Background: on a palletizing robot, a slewing ring carries the turning upper part, and a hollow reducer inside it drives the turn. Both stand on this one part, which is bolted to a welded pedestal.

Requirements, from the turning axis and the pedestal's top face:
- Ring's fixed outer part: 490 mm outside, 400 mm inside, 24 M12 screws on a 455 circle.
- Reducer output: 220 mm face with a 100 mm pilot, 12 M12 screws from below on a 180 circle. Its face is level with the ring's, 57 mm up.
- Ring and reducer must share one axis closely.
- Pedestal: eight M16 threads at (±300, ±225) and (±225, ±300); 10 mm dowels at (-262, -262) and (262, 262).
- An end-stop pin of 28 mm stands at (315, 120), with an M16 screw down its middle and its block's two M12 screws 55 mm to either side.
- A dog sweeps past at radii above 325 mm, 75 mm up.
- Torque 3.6 kN m peak; 40 a year.

Two bought units must run on one axis, so their seats are cut in one set-up: a 3 mm deep register for the ring, with 0.08 mm of play, and the 100 mm bore for the reducer. The stop pin's seat is cut with them. 6061 plate makes this quick on a router, and the small holes follow in a jig. Only the two dowel holes wait: they are drilled and reamed through seat and pedestal together, once the two are bolted up, and the two are marked as a pair.

The foot is 700 mm square and 45 mm thick. A 570 mm boss lifts the ring to 57 mm and stays inside the dog's path. The M16 heads are sunk 17 mm and end just below the face.

In aluminium the ring's M12 threads are 28 mm deep, over twice their diameter. Between ring and reducer, a groove 38 mm deep takes out 8 kg. Its 19 mm floor passes the torque with 3.6e6 / (2π x 115² x 19) = 2.3 MPa.

The pin is sunk 15 mm into the plate, so the plate takes its side load along with the block.

CAD program (build123d, mm):

```python
"""Turntable seat."""

import math
from build123d import *

def polar(length, angle):
    return Vector(length * math.cos(math.radians(angle)), length * math.sin(math.radians(angle)))


def grid(xs, ys):
    return [(x, y) for x in xs for y in ys]


def both(size):
    return (-size, size)


def ring(circle, count, start=0):
    return [tuple(polar(circle / 2, start + 360 * k / count))[:2] for k in range(count)]


def shifted(points, by):
    return [(x + by[0], y + by[1]) for x, y in points]


PITCH = {3: 0.5, 4: 0.7, 5: 0.8, 6: 1, 8: 1.25, 10: 1.5, 12: 1.75, 16: 2}
CORE = {3: 2.5, 4: 3.3, 5: 4.2, 6: 5, 8: 6.8, 10: 8.5, 12: 10.2, 16: 14}
CLEAR = {3: 3.4, 4: 4.5, 5: 5.5, 6: 6.6, 8: 9, 10: 11, 12: 13.5, 16: 17.5}
SINK = {5: 10, 6: 11, 8: 15, 10: 18, 12: 20, 16: 26}
LEAD_IN = 0.5
FIT = 0.04
DOWEL = 10
SEAT_W, SEAT_R, SEAT_T, SEAT_RING_D, SEAT_H = 700, 120, 45, 570, 57
SEAT_REGISTER = 3
SEAT_POCKET = (230, 390, 38)
SEAT_BOLTS = grid(both(300), both(225)) + grid(both(225), both(300))
SEAT_DOWELS = [(-262, -262), (262, 262)]
SLEW_OD = 490
SLEW_OUTER_BOLTS = ring(455, 24, 7.5)
STOP_AT = (315, 120)
STOP_SCREWS = [(0, -55), (0, 55)]
STOP_PIN = (28, 32)
STOP_SUNK = 15  # the pin is fitted through its block and into the seat
CYCLO_PILOT = 100
CYCLO_OUT_BOLTS = ring(180, 12, 15)
LOW, HIGH = (Align.CENTER, Align.CENTER, Align.MIN), (Align.CENTER, Align.CENTER, Align.MAX)


def over(z, points):
    """Places on a face that looks up."""
    return [Location((x, y, z)) for x, y in points]


def drill(places, d, depth):
    with Locations(*places):
        Cylinder(d / 2, depth, align=HIGH, mode=Mode.SUBTRACT)


def tap(places, size, depth):
    """A blind thread with its tap drill's run-on."""
    drill(places, size, depth)
    drill(places, CORE[size], depth + 3 * PITCH[size])


def counterbore(places, size, through, sink):
    drill(places, CLEAR[size], through)
    drill(places, SINK[size], sink)


def seat(places, d, depth):
    """A bore with a lead-in."""
    drill(places, d, depth)
    with Locations(*places):
        Cone(d / 2, d / 2 + LEAD_IN, LEAD_IN, align=HIGH, mode=Mode.SUBTRACT)


with BuildPart() as plate:
    with BuildSketch():
        RectangleRounded(SEAT_W, SEAT_W, SEAT_R)
    extrude(amount=SEAT_T)
    Cylinder(SEAT_RING_D / 2, SEAT_H + SEAT_REGISTER, align=LOW)
    seat(over(SEAT_H + SEAT_REGISTER, [(0, 0)]), SLEW_OD + 2 * FIT, SEAT_REGISTER)
    with BuildSketch(Plane.XY.offset(SEAT_H)):
        Circle(SEAT_POCKET[1] / 2)
        Circle(SEAT_POCKET[0] / 2, mode=Mode.SUBTRACT)
    extrude(amount=-SEAT_POCKET[2], mode=Mode.SUBTRACT)
    seat(over(SEAT_H, [(0, 0)]), CYCLO_PILOT, SEAT_H)
    counterbore(over(SEAT_T, SEAT_BOLTS), 16, SEAT_T, 17)
    tap(over(SEAT_H, SLEW_OUTER_BOLTS), 12, 28)
    drill(over(SEAT_H, CYCLO_OUT_BOLTS), CLEAR[12], SEAT_H)
    drill(over(SEAT_T, SEAT_DOWELS), DOWEL, SEAT_T)
    tap(over(SEAT_T, shifted(STOP_SCREWS, STOP_AT)), 12, 24)
    seat(over(SEAT_T, [STOP_AT]), STOP_PIN[0], STOP_SUNK)
    drill(over(SEAT_T, [STOP_AT]), 16, SEAT_T)

result = plate.part
```
